This wall closes one side of a cart robot's welded frame and carries its outer covers. One design must serve left and right. Datum: y from mid-length, z from the floor, in mm.

Cross walls meet its inner face at y ±325 to ±330, from z 100 up. A top frame meets it at z 322 to 326 and forms a gutter that must hold 10 mm of water against the wall. Hoods need the space above z 205 beyond y ±444.

A complete wheel drive must slide out sideways through the wall. It spans y −132 to 318 and reaches z 215.

M4 cover screws arrive at y 0 and ±270, z 250 and 308; at y ±420, z 112 and 225; at y 0, z 225; and at y ±490, z 115 and 185.

The frame bends the wall in its own plane with up to 250 N m near y ±160. Yearly need: 300.

The drive's way out decides the shape. I cut an arch 642 mm wide up to z 217, symmetrical about mid-length, so that the same wall turned round fits the other side. It clears the drive's long end by 3 mm and its top by 2 mm.

That leaves a band from z 217 to 336 to carry the bending. In 4 mm S355, with a 34 mm high window in it, the band has a section modulus of about 9,200 mm³, so 250 N m gives 27 MPa. The arch's upper corners have a 30 mm radius to keep stress low there.

The top edge stands 10 mm above the top frame and forms the gutter's side. Below the hoods the wall runs on as a finger to y ±508, up to z 203, for the outermost screws. Two smaller windows lie near the ends. The wall is laser-cut, and its 15 screw holes are tapped.

CAD program (CadQuery, mm):

```python
"""Side wall."""

import cadquery as cq

HOOD_Y = 444
SKIRT_SCREWS = [(490, z) for z in (115, 185)]
COVER_SCREWS = [(y, z) for y in (-270, 0, 270) for z in (250, 308)]
DOOR_SCREWS = [(y, z) for y in (-420, 420) for z in (112, 225)] + [(0, 225)]
BULKHEAD_Y = 325
WALL_T = 4
WALL_Y, WALL_Z, WALL_FINGER_Z = 508, 100, 203
ARCH_W, ARCH_Z = 642, 217  # behind the side door: a wheel, or a whole drive with its arm and guard, slides out through it
WALL_WINDOWS = [(0, 279, 320, 34), (-385, 260, 70, 40), (385, 260, 70, 40)]
TOP_Z = 322
TOP_T = 4
UPSTAND_H = 10
WALL_HOLES = COVER_SCREWS + DOOR_SCREWS + [(m * y, z) for m in (-1, 1) for y, z in SKIRT_SCREWS]

wall = (
    cq.Workplane("YZ")
    .polyline([
        (-WALL_Y, WALL_Z),
        (WALL_Y, WALL_Z),
        (WALL_Y, WALL_FINGER_Z),
        (HOOD_Y - 2, WALL_FINGER_Z),
        (HOOD_Y - 2, TOP_Z + TOP_T + UPSTAND_H),
        (-(HOOD_Y - 2), TOP_Z + TOP_T + UPSTAND_H),
        (-(HOOD_Y - 2), WALL_FINGER_Z),
        (-WALL_Y, WALL_FINGER_Z),
    ])
    .close()
    .extrude(WALL_T)
    .edges("|X")
    .fillet(4)
)

arch = (
    cq.Workplane("YZ")
    .center(0, WALL_Z)
    .rect(ARCH_W, 2 * (ARCH_Z - WALL_Z))
    .extrude(WALL_T)
    .edges("|X")
    .fillet(30)
)
wall = (
    wall.cut(arch)
    .edges("|X")
    .edges("<Z")
    .filter(lambda e: abs(e.Center().y) < BULKHEAD_Y)
    .fillet(4)
)

for y, z, length, height in WALL_WINDOWS:
    window = cq.Workplane("YZ").center(y, z).rect(length, height).extrude(WALL_T).edges("|X").fillet(12)
    wall = wall.cut(window)

wall = wall.cut(cq.Workplane("YZ").pushPoints(WALL_HOLES).circle(4 / 2).extrude(WALL_T))

result = wall
```
